Where a robot's forearm rolls against its elbow, a large shaft seal keeps grease in and washer spray out. This part houses the seal and turns with the forearm.

Requirements, measured from the forearm's mounting face:
- The forearm is 153 mm across there. It has a spigot of 129.9 mm, 2 mm long, and four M4 threads on a 141.5 mm circle.
- The seal is 115 × 130 × 10 mm and lies from 2 to 12 mm out.
- The elbow's fixed face lies 14 mm out. Nothing may touch it as the forearm rolls 270 degrees each way.
- The part is fitted from the elbow's side, before the joint is closed.
- Anaerobic sealant closes its seat on the forearm, so that neither grease nor spray passes round the seal.
- It shows the forearm's zero position from outside.
- It carries only the seal's press fit and drag.
- 200 are needed a year.

A plain ring does all of this, so I turn it from 6061-T6 tube. One 130 mm bore runs right through: the forearm's spigot centres the ring in its first 2 mm, and the seal fills the next 10.

The ring is 13 mm long, which leaves 1 mm to the elbow. Screw heads can't stand in that gap, so they sink 4.5 mm into the ring. The sinks are 7.5 mm wide in a wall of 11.5 mm. The screw circle runs along the middle of the wall, which leaves 2 mm of metal on each side of a sink.

The outside is 153 mm, flush with the forearm, and is painted. A notch 2 mm wide and 1 mm deep in the edge beside the elbow is the zero mark.

The model, in FreeCAD:

```python
"""Ring band. z runs along the roll axis, away from the elbow: the elbow's fixed face lies at z = 110, the forearm's mounting face at z = 124."""

import math
import FreeCAD as App
import Part
from FreeCAD import Vector


def circle_of(count, diameter, first=0):
    turns = [math.radians(first + 360 * k / count) for k in range(count)]
    return [(diameter / 2 * math.cos(t), diameter / 2 * math.sin(t)) for t in turns]


LEAD = 0.5  # lead-in chamfer
CLEAR = {3: 3.4, 4: 4.5, 5: 5.5, 6: 6.6, 8: 9}
FLANGE = 110
SEAL_D = 130
JOINT_GAP = 1  # between a housing and the link that it turns
MARK_WIDTH, MARK_EDGE = 2, 4  # two zero marks meet across each joint in the upright, stretched pose
BAND_D, BAND_END, BAND_PCD, BAND_SINK = 153, 124, 141.5, 4.5

BAND_START = FLANGE + JOINT_GAP
BAND_POINTS = circle_of(4, BAND_PCD, 45)


def turned(points):
    """The half section (radius, z) revolved."""
    corners = [Vector(r, 0, z) for r, z in points]
    face = Part.Face(Part.makePolygon(corners + corners[:1]))
    return face.revolve(Vector(0, 0, 0), Vector(0, 0, 1), 360)


inner, outer = SEAL_D / 2, BAND_D / 2
BAND_SECTION = [
    (inner + LEAD, BAND_START),
    (outer - LEAD, BAND_START),
    (outer, BAND_START + LEAD),
    (outer, BAND_END - LEAD),
    (outer - LEAD, BAND_END),
    (inner + LEAD, BAND_END),
    (inner, BAND_END - LEAD),
    (inner, BAND_START + LEAD),
]

cutters = []
for x, y in BAND_POINTS:
    mouth = Vector(x, y, BAND_START)
    cutters.append(Part.makeCylinder(CLEAR[4] / 2, BAND_END - BAND_START, mouth))
    cutters.append(Part.makeCylinder(7.5 / 2, BAND_SINK, mouth))

# A notch in the outer edge of the joint's face
cutters.append(Part.makeCylinder(MARK_WIDTH / 2, MARK_EDGE + 1, Vector(outer, 0, BAND_START - 1)))

result = turned(BAND_SECTION).cut(cutters)
Part.show(result)
```
